Each rear castor of a hospital robot is taller than the space under the base plate, so it needs a raised seat above an opening in that plate.

- Datum: the castor's swivel axis, and the floor.
- The base plate's top face is 51 mm up. Its opening is 146 mm long, fore and aft.
- The castor's square top plate bears upward at 96 mm. It has four M5 screws on a 46 mm square.
- Above the base plate the turning castor sweeps a radius of 68 mm.
- Standing load 358 N with the goods spread evenly, 475 N with all of them at the back. Allow 1,800 N for sills, acting up to 26 mm from the swivel axis, without permanent bend.
- Spray and dirt from the floor.
- 400 a year.

The seat has to span the opening and leave the castor free to turn, so I bend a strip into a bridge with two legs. It is 164 mm long outside and 70 mm wide. The legs stand 152 mm apart inside, which clears the 68 mm sweep by 8 mm, and the open sides let the wheels swing out.

Thickness comes from the sill load. Taking the feet as hinges, 1,800 N at 26 mm offset puts about 1,200 N on one leg. That is 67 N m at the screw holes, 56 mm from it. In 6 mm plate, less two 5.5 mm holes, this gives 189 MPa against the 235 of S235. In 5 mm plate it would be about 270 MPa. The inner bends have a radius of one thickness. The blank is laser cut and bent, the holes are drilled, and the bridge is welded down and powder coated.

The part in build123d (millimetres):

```python
"""Castor bridge."""

from build123d import *

BASE_Z = (46, 51)  # chassis plate
CASTOR_H = 96
CASTOR_HOLES = 46
BRIDGE = (164, 70, 6)  # over each rear castor: length, width, sheet
UP = (Align.CENTER, Align.CENTER, Align.MIN)
SIDES = (1, -1)  # left, right


def outline(points):
    """A sketch through corners (x, y) or (x, y, radius)."""
    if sum(a[0] * b[1] - a[1] * b[0] for a, b in zip(points, points[1:] + points[:1])) < 0:
        points = points[::-1]
    with BuildSketch() as sketch:
        Polygon(*[p[:2] for p in points], align=None)
        for x, y, radius in (p for p in points if len(p) == 3):
            fillet(sketch.vertices().sort_by_distance((x, y))[0], radius)
    return sketch.sketch


def both_sides(points, axis=1):
    """Half an outline, closed by its mirror image in that coordinate."""
    return points + [tuple(-v if i == axis else v for i, v in enumerate(p)) for p in reversed(points)]


def prism(sketch, plane, start, end):
    """A sketch on a plane, drawn out along the plane's normal."""
    with BuildPart() as solid:
        with BuildSketch(plane.offset(start)):
            add(sketch)
        extrude(amount=end - start, dir=plane.z_dir)
    return solid.part


def square(pitch, x=0, y=0):
    return [(x + a * pitch / 2, y + b * pitch / 2) for a in SIDES for b in SIDES]


def folded(path, t, radius):
    """Section of bent sheet: path runs along one face, and the metal lies to its left."""
    points = [Vector(p) for p in path]
    lefts = [Vector(-(b - a).Y, (b - a).X).normalized() for a, b in zip(points, points[1:])]
    near, far = [], []
    for p, m, n in zip(points, lefts[:1] + lefts, lefts + lefts[-1:]):
        q, turn = p + (m + n) * (t / (1 + m.dot(n))), (m.cross(n).Z > 0.01) - (m.cross(n).Z < -0.01)
        near.append((p.X, p.Y, radius + t * (turn > 0))[: 2 + abs(turn)])
        far.append((q.X, q.Y, radius + t * (turn < 0))[: 2 + abs(turn)])
    return outline(near + far[::-1])


long, wide, t = BRIDGE
with BuildPart() as bridge:
    add(prism(folded(both_sides([(long / 2, BASE_Z[1]), (long / 2, CASTOR_H + t)], 0), t, t), Plane.XZ, -wide / 2, wide / 2))
    with Locations(*[(*p, CASTOR_H) for p in square(CASTOR_HOLES)]):
        Cylinder(5.5 / 2, t, align=UP, mode=Mode.SUBTRACT)

result = bridge.part
```
